This is the rear half of a serving robot's torso cover. Heights are from the floor, distances from the robot's upright axis.

- Below: the skirt's top edge at 668 mm, radius 113 mm.
- Above: a neck tube 40 mm across, to be surrounded by a collar up to about 1,170 mm.
- M4 threads inside the shell: at 708 mm, 60° either side of straight back; and at 1,150.5 mm, 40° either side, radius 113 mm.
- Shoulders: steel flanges 66 mm across, centred at 1,019 mm, reach out to 203 mm on each side. The arms' covers begin at 204 mm.
- Service hatch: a flat plate whose inner face lies 160 mm behind the axis. It has its own supports and carries a touch panel 196 × 126 mm.
- The front half meets this one on the plane through the axis and is drawn to match.
- Wiped daily; 200 a year.

The tool for this cover can be simple if the torso is a body of revolution, split through its axis: the half then lifts straight off. It is vacuum-formed in ABS with a 3 mm wall, then trimmed and painted.

The profile widens from 117 mm at the waist to 209 mm near shoulder height, then closes over the top to a collar round the neck. That width is useful. A flat cut 160 mm behind the axis leaves an opening about 260 mm wide, enough for the panel and the hatch's margins.

A second trim, flat at 202.5 mm on each side, opens the shell where the shoulder flanges come through and stays 1.5 mm inside the arm covers.

Four 6 mm holes take M4 screws with 1 mm to spare all round. The lower edge stands 0.12 mm above the joint line, so that it doesn't bind on the skirt.

CAD program (FreeCAD, mm):

```python
"""Back."""

import FreeCAD as App
import Part
from FreeCAD import Vector
from math import atan2, copysign, cos, degrees, radians, sin

TORSO = ((112, 652), 17, (290,), (290, 0), (280, -17), (72, -79), (600, -87), (8,), (12, 0), (12,))
WALL = 3
WAIST_Z = 668
COLLAR_Z = 1170
SEAM = 0.12  # how far each trimmed edge stands back from what it meets
CHEST_HALF = 202.5  # the torso is trimmed flat beside the shoulders
HATCH_Y = 160  # and at the back, for the service hatch
SHELL_HOLE = 6
TORSO_SCREW_Z, TORSO_SCREW_TURNS = 708, (30, 150)
NECK_SCREW_Z = 1150.5
NECK_SCREW_TURNS = (50, 130)


def meridian(profile, inset=0):
    """A profile's edges in the XZ plane, inset below the outer surface."""
    (r, z), lean, *steps = profile
    out = lambda a: Vector(cos(radians(a)), 0, -sin(radians(a)))
    point, edges = Vector(r, 0, z) - out(lean) * inset, []
    for size, *end in steps:
        if end:
            radius = copysign(size, lean - end[0]) - inset
            middle, last = (point + (out(a) - out(lean)) * radius for a in ((lean + end[0]) / 2, end[0]))
            edges.append(Part.Arc(point, middle, last).toShape())
            lean = end[0]
        else:
            last = point + Vector(sin(radians(lean)), 0, cos(radians(lean))) * size
            edges.append(Part.LineSegment(point, last).toShape())
        point = last
    return edges


def wall_section(profile, wall):
    outer, inner = meridian(profile), meridian(profile, wall)
    start = Part.makeLine(inner[0].valueAt(inner[0].FirstParameter), outer[0].valueAt(outer[0].FirstParameter))
    end = Part.makeLine(outer[-1].valueAt(outer[-1].LastParameter), inner[-1].valueAt(inner[-1].LastParameter))
    return Part.Face(Part.Wire([*outer, end, *reversed(inner), start]))


def spot(profile, z):
    """Radius and lean of the outer surface at a height."""
    edge = next(e for e in meridian(profile) if e.valueAt(e.LastParameter).z >= z)
    low, high = edge.FirstParameter, edge.LastParameter
    while high - low > 1e-7:
        middle = (low + high) / 2
        low, high = (middle, high) if edge.valueAt(middle).z < z else (low, middle)
    tangent = edge.tangentAt(low)
    return edge.valueAt(low).x, degrees(atan2(tangent.x, tangent.z))


def seat(profile, z, turn):
    """A place on the outer surface, turn degrees round from +x; its z axis points out of the shell."""
    r, lean = spot(profile, z)
    around = App.Placement(Vector(0, 0, 0), App.Rotation(Vector(0, 0, 1), turn))
    return around * App.Placement(Vector(r, 0, z), App.Rotation(Vector(0, 1, 0), 90 + lean))


def shell_seats(profile, z, turns):
    return [seat(profile, z, turn) for turn in turns]


def trim_box(half, depth, low, high):
    """What is left of a formed half after trimming."""
    return Part.makeBox(2 * half, depth - 2 * SEAM, high - low, Vector(-half, SEAM, low))


def torso_seats():
    return shell_seats(TORSO, TORSO_SCREW_Z, TORSO_SCREW_TURNS) + shell_seats(TORSO, NECK_SCREW_Z, NECK_SCREW_TURNS)


depth = HATCH_Y

torso = wall_section(TORSO, WALL).revolve(Vector(0, 0, 0), Vector(0, 0, 1), 180)
torso = torso.common(trim_box(CHEST_HALF, depth, WAIST_Z + SEAM, COLLAR_Z))
hole = Part.makeCylinder(SHELL_HOLE / 2, 3 * WALL, Vector(0, 0, -1.5 * WALL))
torso = torso.cut([hole.transformed(place.toMatrix()) for place in torso_seats()])

result = torso
Part.show(result)
```
